A dry, spring-closed brake needs a fixed friction face for one side of its lined disc. Springs press with 64 N on a lining 40 to 48 mm in diameter, with friction 0.4. The plate lies flat on the floor of a 60 mm recess. Three spacers hold it, on a 54 mm circle and 120° apart, with ends 3.83 mm in diameter and 1.4 long that must not stand out toward the floor. Through its middle turns a hexagon hub, 31.5 mm over corners, and from the floor side a spring washer of 33 x 36.6 mm pushes on it with 40 N. The brake gap is only 0.12 mm. A thousand are wanted each year.

With a gap of 0.12 mm, flatness matters more than strength: the lining drags on this face with 64 × 0.4 × 0.022 = 0.56 Nm, only 7 N at each spacer. So it is mild steel S235, laser-cut from 2 mm sheet and ground on both faces to 1.5 mm.

That thickness is 0.1 more than the spacers' ends, which therefore stay below the floor side and let the plate lie flat. The three holes are reamed to 3.8 mm for a press of 0.03, so the brake can be closed and gauged as a unit.

The bore is 32.5 mm. It clears the hub's corners by 0.5 and still supports the whole spring washer, which starts at 33. The outside is 59.6 mm, 0.2 a side inside the recess, so the plate does not fight the brake body's own centring.

The part in FreeCAD (millimetres):

```python
"""Brake plate. The friction face is at z = 0, and the side at z = 1.5 lies on the floor of the recess."""

import FreeCAD as App
import Part
from FreeCAD import Vector
from math import cos, radians, sin


def evenly(count, first=0.0):
    return [first + 360 * k / count for k in range(count)]


BRAKE_D = 60
BRAKE_BORE = 32.5
BRAKE_PLATE_T = 1.5
BRAKE_SCREWS = (54, evenly(3, 60))  # the holes for the spacers' ends, counted from +X
SPACER_SPIGOT = 3.8


def polar(radius, angle):
    return radius * cos(radians(angle)), radius * sin(radians(angle))


circle, angles = BRAKE_SCREWS
part = Part.makeCylinder((BRAKE_D - 0.4) / 2, BRAKE_PLATE_T)
cutters = [Part.makeCylinder(BRAKE_BORE / 2, BRAKE_PLATE_T + 2, Vector(0, 0, -1))]
for angle in angles:
    x, y = polar(circle / 2, angle)
    cutters.append(Part.makeCylinder(SPACER_SPIGOT / 2, BRAKE_PLATE_T + 2, Vector(x, y, -1)))

result = part.cut(cutters)
Part.show(result)
```
